- Thirty a year, one in each powered ankle brace.
- It lies under the heads of the two screws that hold the foot section to an aluminium bracket, and spreads their pressure. The foot section comes off for service, so the screws are tightened many times.
- Datum: midway between the screws, on the bracket's flat outer face.
- Screws: M5, 10.5 mm to each side, with button heads 9.5 mm across.
- The face is 48 mm wide and ends 9.5 mm below the datum. A cover hangs in front of it from 16.5 mm above.
- The 60 N m between bracket and foot goes through dowels. This part carries only the screws' clamping force.
- Close to the floor: dust, damp and knocks.
- It should go on or come off with the screws only loosened.

Screw heads that turn on bare aluminium would wear it at each service. A loose plate of stainless steel takes that wear and doesn't rust near the floor.

It is 34 x 14 mm, which leaves 1.75 mm beyond each head at the ends and 2.25 mm above and below. With its bottom edge 7 mm under the screws, it stays inside the bracket's face.

Both screw holes are 5.5 mm slots that open through one long edge. The fitter loosens the screws and slides the plate up under the heads. The slots leave 3.75 mm of metal at each end.

Sheet 2 mm thick is laser-cut to this outline in one pass. Tumbling takes off the burrs, so the plate lies flat.

The part in CadQuery (millimetres):

```python
"""Clamp plate."""

import cadquery as cq

CLEAR = {2.5: 2.7, 3: 3.4, 4: 4.5, 5: 5.5, 6: 6.6}


def both_sides(*points):
    return [(side * x, y) for x, y in points for side in (1, -1)]


FOOT_BOLTS = both_sides((10.5, 0))
CLAMP_PLATE = (34, 14, 2)

plate = (
    cq.Workplane("XY")
    .box(*CLAMP_PLATE, centered=(True, True, False))
    .edges("|Z")
    .fillet(1.5)
    .faces(">Z")
    .workplane(origin=(0, 0, 0))
    .pushPoints([(x, CLAMP_PLATE[1] / 2) for x, _ in FOOT_BOLTS])
    .slot2D(CLAMP_PLATE[1] + CLEAR[5], CLEAR[5], 90)
    .cutThruAll()
)

result = plate
```
